- Shelf that holds two guide rollers, one on each side of a rail. Datum: midway between the rollers, at the rail top.
- Its underside must be 12 mm up.
- Each roller hangs on a stud, nominally 47.5 mm from the middle, and must move sideways to set its clearance. The stud has a 27 mm collar below, then a neck 18 mm in diameter and 6 mm high with two flats 12.7 mm apart, and an M12 nut with a 24 mm washer above.
- An upright plate, 190 wide and 8 mm thick, stands on the shelf with its back 37 mm behind the datum. Two 8 mm side gussets reach 50 mm forward from it.
- A roller can be pushed sideways with 2 kN, 12 mm below the rail top.
- 200 a year, in floor dirt and oil.

Setting the clearance needs slots, and the stud must not turn while its nut is tightened. A 13 mm slot does both, because it keys the 12.7 mm flats. The centres of its round ends lie 24 and 54 mm from the middle. The 18 mm neck meets those ends early, so the stud can stand from 29 to 49 mm: from the nominal 47.5 mm it backs off by 1.5 mm, and closes up as far as the rail allows.

The shelf is 8 mm S235, 2 mm more than the neck's height, so the nut clamps the shelf and not the stud's own shoulder. Laser cutting makes outline and slots in one pass, and the part is welded to the upright and gussets. At 190 × 60 mm it is as wide as the upright and carries the gussets' full 50 mm feet.

The roller's push acts 28 mm below the middle of the plate: 2,000 × 28 = 56,000 N mm. Across a slot, 60 − 13 = 47 mm of plate remains, with a modulus of 47 × 8²/6 = 501 mm³. That gives 112 MPa even if one side carries it all.

CAD program (CadQuery, mm):

```python
"""Outer ledge."""

import cadquery as cq

BOX_W = 190
BOX_L = 260
BRACKET_T = 8
LEDGE_L = 60
SLOT_W = 13
ROLLER_Y = 167
ROLLER_SLOT = (24, 54)


def ledge(width, back):
    """Origin between the two rollers, on the underside, 12 mm above the rail top; +Y points back, and the plate reaches `back` that way, under the upright."""
    length = back + BOX_L / 2 + LEDGE_L - ROLLER_Y
    return (
        cq.Workplane("XY")
        .center(0, back - length / 2)
        .rect(width, length)
        .extrude(BRACKET_T)
        .edges("|Z")
        .fillet(2)
        .cut(
            cq.Workplane("XY")
            .pushPoints([(s * sum(ROLLER_SLOT) / 2, 0) for s in (-1, 1)])
            .slot2D(ROLLER_SLOT[1] - ROLLER_SLOT[0] + SLOT_W, SLOT_W)
            .extrude(BRACKET_T)
        )
    )


def make_outer_ledge():
    return ledge(BOX_W, ROLLER_Y - BOX_L / 2)


result = make_outer_ledge()
```
